The core of a pluggable optical transceiver, which carries all its other parts. Sizes in mm: x rearward from the cage stop, y from the centreline, z up from the shell's underside.
- Stops on the cage mouth at x 0.
- Shell, 13.15 x 8.15 inside, from z 0.2 up, x 3.6 to 47.5; a tab staked into each flank, x 21.75 to 24.55, top z 5.4.
- Spring collar: finger band 0.05 thick, x 5.5 to 6.9, ends hooked 0.8 up at y ±2.7; fingers forward to x 0.1.
- LC ports 4.69 square, y ±3.125, z 3.9, catches at x -5.7.
- Optics on those axes, the transmitter at +y: 4.0 flanges seat at x 6.1; their retainer bears at x 8.1, 6 N each.
- Board 1.0 thick, underside z 2.25; M1.6 screw at x 33. Hot chips' pad, top z 4.95, x 23.8.
- Latch pivots 1.35 diameter, x -1.4, z -0.575, y 4 to 4.9, each pushing 45 N rearward; spring 1.5 diameter, x 4.4, top z 6.2. The latch's rocker has a tail 3.8 wide to x 3.0, then at most 2.6 wide to x 5.15, which lifts 15°.
- Handle (bail) axle 0.8 diameter, x -6.6, z -0.15; its crank, 1.35 off the axle, stops at 95° of swing. Its grip, 1.6 diameter, rests at x -5.9, z 9.55 and snaps over the nose.
- Connector opening below, from x 37.1, 11.9 wide.
- Label on top.
- 300,000 a year.

So many small features in one piece, at 300,000 a year, point to die casting. Zinc fills 0.6 mm walls and can be staked; nickel plating finishes it.

The body is open underneath, so board, optics and retainer all go in from one side. Most deep faces have 1° of draft, but the ports only 0.15°, which keeps them between 4.72 and 4.66 mm.

Hooks under the front carry the pivots, with 0.65 mm of metal behind each at its thinnest, and their rear faces are the cage stop. Barbs staked up ahead of the pivots keep them in. The handle's axle lies between lugs 0.9 mm apart, whose tips are upset into lips below it.

The board gets a screw boss, four seats and two pins. A pedestal reaches down to the pad, so the chips' heat goes to the roof. Four ribs stand 0.04 mm into the shell's inner faces, to hold it tight and bond it electrically.

The model, in CadQuery:

```python
"""Body."""

from math import radians, sin, tan
import cadquery as cq

WIDTH, HEIGHT, LENGTH = 13.55, 8.55, 47.5
OPEN_X = LENGTH - 10.4
POST_X = 2.5
CARD_Z = 2.25
CARD_T = 1.0
PORT, PORT_Y, AXIS_Z = 4.69, 6.25 / 2, 3.9
CATCH_X, EAR_SLOT_W, LEVER_SLOT_W, LATCH_WINDOW_END = -5.7, 4.55, 2.6, -3.3
PORT_END = CATCH_X + 8.9
CHANNEL_Z = (7.75, 6.85)  # the ceiling over the plug's latch beam, at the window and at the port's end
FOIL, FOIL_R, COLLAR_X, COLLAR_END, CLIP_Y, CLIP_H = 0.05, 0.3, 5.5, 6.9, 2.7, 0.8
FINGER_TIP = 0.1
FINGER_SINK = (0.4, 0.3, 0.2)  # room in the body for the fingers to give, at top, sides and floor
SHEET = 0.2
SLIT = 0.25
V_TIP = 14.1
WINDOW_X = (21.5, 24.8)
WINDOW_Z = 3.95
TAB_Z = 5.4
PLAY, GAP, WALL, CAST_R, DRAFT, SLIDE_DRAFT = 0.05, 0.1, 0.6, 0.3, 1, 0.15
BODY_Y, BODY_Z0, BODY_Z1 = WIDTH / 2 - SHEET - GAP, SHEET + PLAY, HEIGHT - SHEET
BODY_END, ROOF_Z, SKIRT_Z = 47.2, 7.2, 6.0
NOSE_X, NOSE_END, CHIN_X, CHIN_Z = -9.25, -0.35, -8.7, 2.6
SCOOP_X, SCOOP_Z, SCOOP_R, BROW = -8.6, 7.1, 1.1, (-7.55, 8.1)
RIDGE_X, RIDGE_Z, RIDGE_END = (-7.3, -6.4), 8.85, -6.2
NUB_W, NUB_H = 3.0, 0.25  # the bail's detent, which lifts the grip by 0.35
ARROW_X, ARROW_L, ARROW_W, ARROW_DEPTH = -1.45, 1.9, 1.5, 0.15
RECESS_W, RECESS_SHOULDER, RECESS_END, RECESS_R, RECESS_DEPTH = 11.0, 20.8, 46.2, 2.0, 0.25
LAND_MARGIN, LAND_H = 0.6, 0.1
RIB_X, RIBS_Z, RIB_W, BITE, WEDGE = (7.2, 35.5), (1.3, 6.3), 0.8, 0.04, 5  # ribs and tapered windows that the shell is tight on
BULKHEAD_END, CRADLE_X, CRADLE_T, CAN_WINDOW_H = 6.1, 8.1, 0.9, 2.8
SCREW_X, BOSS_D, PILOT_D, PILOT_DEPTH, PILOT_DRAFT = 33.0, 3.2, 1.48, 3.8, 0.5  # cored for a thread-forming M1.6
SEAT_X, SEAT_L, SEAT_W, PIN_X, PIN_Y, PIN_D = 28.5, 1.6, 0.8, 35.4, 5.6, 1.3  # the board's seats and pins
HOOK_Y, HOOK_TIP, HOOK_Z, HOOK_HEEL, HOOK_R = 4.0, -1.75, -1.9, 0.8, 0.75
PIVOT_X = -1.4
ARM_W = 2.0
NICHE_W = 2.9
NICHE_DRAFT = 3
POCKET_X, POCKET_W, POCKET_Z, PORCH_X, PORCH_Z = (-2.4, 5.4), 4.1, 2.7, -3.1, 0.9
SPRING_X = 4.4
SPRING_Z = 0.9
SPRING_L = 5.3
SPRING_BORE = 1.8
LUG_Y, LUG_W, LUG_T, LUG_GAP, LUG_Z, LUG_LIP, STOP_T = 3.6, 1.6, 1.0, 0.9, -1.15, 0.25, 1.2
BARB_L, BARB_W, BARB_H = 0.6, 1.0, 0.5
WIRE, AXLE_X, SWING = 0.8, -6.6, 95
THROW = 1.35
LABEL_TIP = 15.6
BARREL_D = 2.9
FLANGE_D = 4.0
CAN_X = 9.5
CAN_END = 14.0
BOARD_W = 11.4
CHIP_X = 23.8
CHIP_H = 0.9
PAD_L, PAD_W, PAD_T, PAD_SQUEEZE = 3.6, 9.4, 1.0, 0.2
SIDES = (1, -1)
CARD_TOP = CARD_Z + CARD_T
LABEL_Z = BODY_Z1 - RECESS_DEPTH + LAND_H
PEDESTAL_Z = CARD_TOP + CHIP_H + PAD_T - PAD_SQUEEZE
SPRING_TOP = SPRING_Z + SPRING_L
STOP_X = AXLE_X + WIRE / 2 + THROW * sin(radians(SWING - 90))
BODY_MIDDLE = (BODY_Z0 + BODY_Z1) / 2


def about(middle, size):
    return middle - size / 2, middle + size / 2


def block(x, y, z):
    """A box, from and to along each axis."""
    (x0, x1), (y0, y1), (z0, z1) = sorted(x), sorted(y), sorted(z)
    return cq.Workplane(origin=(x0, y0, z0)).box(x1 - x0, y1 - y0, z1 - z0, centered=False)


def slab(y, width, *points):
    """A polygon in x and z, extruded to a width about y."""
    return cq.Workplane("XZ", origin=(0, y, 0)).polyline(points).close().extrude(width / 2, both=True)


def flared_block(origin, length, width, height, draft, normal=(0, 0, 1)):
    """A block that widens by its draft along the normal."""
    growth = 2 * height * tan(radians(draft))
    return (
        cq.Workplane(cq.Plane(origin, (1, 0, 0), normal))
        .rect(length, width)
        .workplane(offset=height)
        .rect(length + growth, width + growth)
        .loft()
    )


def flared_pin(origin, diameter, height, draft, direction=(0, 0, 1)):
    """A round pin or bore that widens by its draft along its direction."""
    end_radius = diameter / 2 + height * tan(radians(draft))
    return cq.Solid.makeCone(diameter / 2, end_radius, height, cq.Vector(*origin), cq.Vector(*direction))


def pointed(z, depth, tip, shoulder, end, width, radius):
    """The label's land or its recess, from z down."""
    return (
        cq.Workplane(origin=(0, 0, z - depth))
        .polyline([(tip, 0), (shoulder, -width / 2), (end, -width / 2), (end, width / 2), (shoulder, width / 2)])
        .close()
        .extrude(depth)
        .edges("|Z and >X")
        .fillet(radius)
    )


def port_room(y):
    """The room for one LC plug: its square, its ears' way under the shoulders, its latch beam's channel, and the bore for the barrel."""
    depth = PORT_END - NOSE_X
    narrowing = depth * tan(radians(SLIDE_DRAFT))
    mouth = PORT + narrowing
    ceiling = AXIS_Z + PORT / 2 - 2 * CAST_R
    front = cq.Sketch().rect(mouth, mouth).vertices().fillet(CAST_R + 0.1)
    back = cq.Sketch().rect(mouth - 2 * narrowing, mouth - 2 * narrowing).vertices().fillet(CAST_R + 0.1 - narrowing)
    room = (
        cq.Workplane("YZ", origin=(NOSE_X, y, AXIS_Z))
        .placeSketch(front, back.moved(cq.Location(cq.Vector(0, 0, depth))))
        .loft()
    )
    ears = slab(y, EAR_SLOT_W, (NOSE_X, ceiling), (LATCH_WINDOW_END, ceiling), (LATCH_WINDOW_END, ROOF_Z), (CATCH_X, ROOF_Z), BROW, (NOSE_X, BROW[1]))
    beam = slab(y, LEVER_SLOT_W, (NOSE_X, ceiling), (PORT_END, ceiling), (PORT_END, CHANNEL_Z[1]), (LATCH_WINDOW_END, CHANNEL_Z[0]),
                (CATCH_X, CHANNEL_Z[0]), (CATCH_X, RIDGE_Z), (NOSE_X, RIDGE_Z))
    bore_x = BULKHEAD_END + GAP
    bore = flared_pin((bore_x, y, AXIS_Z), BARREL_D + PLAY, bore_x - PORT_END, DRAFT, (-1, 0, 0))
    return room.union(ears).union(beam).union(bore)


def tray(start, end, top=ROOF_Z, wall=WALL):
    """A room in the body, open underneath."""
    return (
        cq.Workplane(origin=((start + end) / 2, 0, BODY_Z0))
        .rect(end - start, 2 * (BODY_Y - wall))
        .extrude(top - BODY_Z0, taper=DRAFT)
        .edges("not <Z")
        .fillet(CAST_R)
    )


def side_windows(side):
    """Two windows in a flank of the body: one keeps the wall away from the can, and the shell's tab wedges in the other."""
    tab = (WINDOW_X[0] + SLIT - BITE, WINDOW_X[1] - SLIT + BITE), (WINDOW_Z, TAB_Z + BITE)
    can = (CRADLE_X + CRADLE_T, CAN_END + WALL), about(AXIS_Z, CAN_WINDOW_H)
    windows = cq.Workplane()
    for x, z in (tab, can):
        middle = (sum(x) / 2, side * BODY_Y, sum(z) / 2)
        windows = windows.union(flared_block(middle, x[1] - x[0], z[1] - z[0], WALL + 2 * GAP, -WEDGE, (0, -side, 0)))
    return windows


lean = (SKIRT_Z - BODY_Z0) * tan(radians(DRAFT))

# The part inside the shell: waisted under the fingers, grooved for the collar's band, and cut back for the host's connector
sections = [(NOSE_END, FINGER_TIP, (0, 0, 0), GAP), (FINGER_TIP, COLLAR_X, FINGER_SINK, GAP),
            (COLLAR_X, COLLAR_END, (FOIL, FOIL, FOIL), FOIL_R), (COLLAR_END, BODY_END, (0, 0, 0), GAP)]
body = cq.Workplane()
for start, end, (top, flank, floor), radius in sections:
    body = body.union(
        cq.Workplane("YZ", origin=(start, 0, BODY_MIDDLE + (floor - top) / 2))
        .rect(2 * (BODY_Y - flank), BODY_Z1 - BODY_Z0 - top - floor)
        .extrude(end - start)
        .edges("|X")
        .fillet(radius)
    )
body = body.cut(slab(0, 2 * WIDTH, (OPEN_X - lean, BODY_Z0), (BODY_END, BODY_Z0), (BODY_END, SKIRT_Z), (OPEN_X, SKIRT_Z)))

# Rooms for the retainer, the circuit and the host's connector, with two cradles and a wall over the board between them
before, behind = about(SCREW_X, WALL)
body = (
    body.cut(tray(BULKHEAD_END - lean, CRADLE_X + lean, wall=WALL + FOIL))
    .cut(tray(CRADLE_X + CRADLE_T, before))
    .cut(tray(behind, BODY_END - WALL))
    .cut(tray(*about(SCREW_X, BOSS_D), top=CARD_TOP + CAST_R))
)
cradle_r = (FLANGE_D + PLAY) / 2
cradle_foot = cradle_r + AXIS_Z * tan(radians(DRAFT))
for side in SIDES:
    body = body.cut(
        cq.Workplane("YZ", origin=(CRADLE_X, side * PORT_Y, AXIS_Z))
        .moveTo(-cradle_r, 0)
        .threePointArc((0, cradle_r), (cradle_r, 0))
        .lineTo(cradle_foot, -AXIS_Z)
        .lineTo(-cradle_foot, -AXIS_Z)
        .close()
        .extrude(CAN_X - CRADLE_X)
    )

# A square seat for the optics' flanges, and pockets for the collar's ends
body = body.union(block((BULKHEAD_END - WALL, BULKHEAD_END), about(0, 2 * BODY_Y - WALL), (AXIS_Z - BARREL_D / 2, ROOF_Z)))
for side in SIDES:
    body = body.cut(block((COLLAR_X, COLLAR_END), about(side * CLIP_Y, 2 * (FOIL_R + FOIL)), (0, BODY_Z0 + CLIP_H + 2 * GAP)))

# Boss, seats and pins for the board, and the pedestal over the chips
body = body.union(flared_pin((SCREW_X, 0, CARD_TOP), BOSS_D, ROOF_Z - CARD_TOP, DRAFT))
for side in SIDES:
    for x in (SEAT_X, PIN_X):
        body = body.union(flared_block((x, side * BOARD_W / 2, CARD_TOP), SEAT_L, SEAT_W, ROOF_Z - CARD_TOP, DRAFT))
    body = body.union(flared_pin((PIN_X, side * PIN_Y, CARD_Z), PIN_D, ROOF_Z - CARD_Z, DRAFT))
body = body.union(flared_block((CHIP_X, 0, PEDESTAL_Z), PAD_L, PAD_W, ROOF_Z - PEDESTAL_Z, DRAFT))
pedestal_foot = cq.selectors.BoxSelector(
    (CHIP_X - PAD_L, -PAD_W, ROOF_Z - GAP), (CHIP_X + PAD_L, PAD_W, ROOF_Z + GAP), boundingbox=True
)
body = body.edges(pedestal_foot).fillet(CAST_R)
body = body.cut(flared_pin((SCREW_X, 0, CARD_TOP), PILOT_D, PILOT_DEPTH, -PILOT_DRAFT))

# Ribs that spring the shell's walls and close its seams, with a lead-in at the rear
for side in SIDES:
    foot, crest = side * BODY_Y, side * (BODY_Y + GAP + BITE)
    for z in RIBS_Z:
        body = body.union(
            cq.Workplane(origin=(0, 0, z))
            .polyline([(RIB_X[0], foot), (RIB_X[0], crest), (RIB_X[1] - RIB_W, crest), (RIB_X[1], foot)])
            .close()
            .extrude(RIB_W / 2, both=True)
        )
    body = body.cut(side_windows(side))

# Recess and land for the label
body = body.cut(pointed(BODY_Z1, RECESS_DEPTH, V_TIP, RECESS_SHOULDER, RECESS_END, RECESS_W, RECESS_R))
body = body.union(pointed(LABEL_Z, LAND_H, LABEL_TIP - LAND_MARGIN, RECESS_SHOULDER, RECESS_END - LAND_MARGIN,
                          RECESS_W - 2 * LAND_MARGIN, RECESS_R - LAND_MARGIN))

# Nose, with the ridge and nub that the grip rides over
nose = (
    cq.Workplane("XZ")
    .polyline([BROW, (RIDGE_X[0], RIDGE_Z), (RIDGE_X[1], RIDGE_Z), (RIDGE_END, HEIGHT), (NOSE_END, HEIGHT), (NOSE_END, BODY_Z0),
               (CHIN_X, BODY_Z0), (NOSE_X, CHIN_Z), (NOSE_X, SCOOP_Z), (SCOOP_X, SCOOP_Z)])
    .radiusArc(BROW, -SCOOP_R)
    .close()
    .extrude(WIDTH / 2, both=True)
)
nub = slab(0, NUB_W, (RIDGE_X[0], RIDGE_Z), (RIDGE_X[1], RIDGE_Z), (RIDGE_X[1] - NUB_H, RIDGE_Z + NUB_H), (RIDGE_X[0] + NUB_H, RIDGE_Z + NUB_H))
body = body.union(nose).union(nub)

# Ports, latch windows and arrows: light leaves the port at +y and enters the one at -y
for side in SIDES:
    y = side * PORT_Y
    base, tip = about(ARROW_X, -side * ARROW_L)
    arrow = (
        cq.Workplane(origin=(0, 0, HEIGHT))
        .polyline([(tip, y), (base, y - ARROW_W / 2), (base, y + ARROW_W / 2)])
        .close()
        .extrude(ARROW_DEPTH, both=True)
    )
    body = (
        body.cut(port_room(y))
        .cut(block((CATCH_X, LATCH_WINDOW_END), about(y, EAR_SLOT_W), (ROOF_Z, HEIGHT)))
        .cut(arrow)
    )

# Hooks for the rocker's pivots; their heels are the module's stop
for side in SIDES:
    body = body.union(
        cq.Workplane("XZ", origin=(0, side * (HOOK_Y + WIDTH / 2) / 2, 0))
        .moveTo(HOOK_TIP, HOOK_Z)
        .lineTo(-HOOK_HEEL, HOOK_Z)
        .lineTo(0, HOOK_Z + HOOK_HEEL)
        .lineTo(0, BODY_Z0)
        .lineTo(PIVOT_X, BODY_Z0)
        .threePointArc((PIVOT_X + HOOK_R, BODY_Z0 - HOOK_R), (PIVOT_X, BODY_Z0 - 2 * HOOK_R))
        .lineTo(HOOK_TIP, BODY_Z0 - 2 * HOOK_R)
        .close()
        .extrude((WIDTH / 2 - HOOK_Y) / 2, both=True)
    )

# Barbs, staked up ahead of the pivots, keep the rocker in its hooks
face = PIVOT_X - HOOK_R
for side in SIDES:
    y = side * (HOOK_Y + BARB_W / 2)
    barb = slab(y, BARB_W, (face - BARB_L, BODY_Z0), (face, BODY_Z0), (face, BODY_Z0 - BARB_H))
    notch = slab(y, BARB_W, (face - 2 * BARB_L, BODY_Z0), (face - BARB_L, BODY_Z0), (face - BARB_L, BODY_Z0 + BARB_H))
    body = body.union(barb).cut(notch)

# Lugs, whose tips are upset into lips under the bail's axle, and the two stops for its crank
near, far = LUG_GAP / 2, LUG_GAP / 2 + LUG_T
slope = (BODY_Z0 - near - LUG_LIP, BODY_Z0 - near - 2 * LUG_LIP)
lug = [(near, BODY_Z0), (near, slope[0]), (near - LUG_LIP, slope[1]), (near - LUG_LIP, LUG_Z), (far, LUG_Z), (far, BODY_Z0)]
for side in SIDES:
    for way in SIDES:
        body = body.union(slab(side * (LUG_Y + LUG_W / 2), LUG_W, *[(AXLE_X + way * x, z) for x, z in lug]))
    body = body.union(block((STOP_X, STOP_X + STOP_T), (side * (ARM_W / 2 + 2 * GAP), side * LUG_Y), (HOOK_Z, BODY_Z0)))

# Pocket for the rocker's tail, and bore for its spring
niche = (
    cq.Workplane(origin=((POST_X + POCKET_X[1]) / 2, 0, 0))
    .rect(POCKET_X[1] - POST_X, NICHE_W)
    .extrude(POCKET_Z, taper=NICHE_DRAFT)
)
body = (
    body.cut(block((PORCH_X, POCKET_X[0]), about(0, POCKET_W), (0, PORCH_Z)))
    .cut(block((POCKET_X[0], PORT_END), about(0, POCKET_W), (0, POCKET_Z)))
    .cut(niche)
    .cut(flared_pin((SPRING_X, 0, POCKET_Z - GAP), SPRING_BORE, SPRING_TOP - POCKET_Z + GAP, -DRAFT))
)

result = body
```
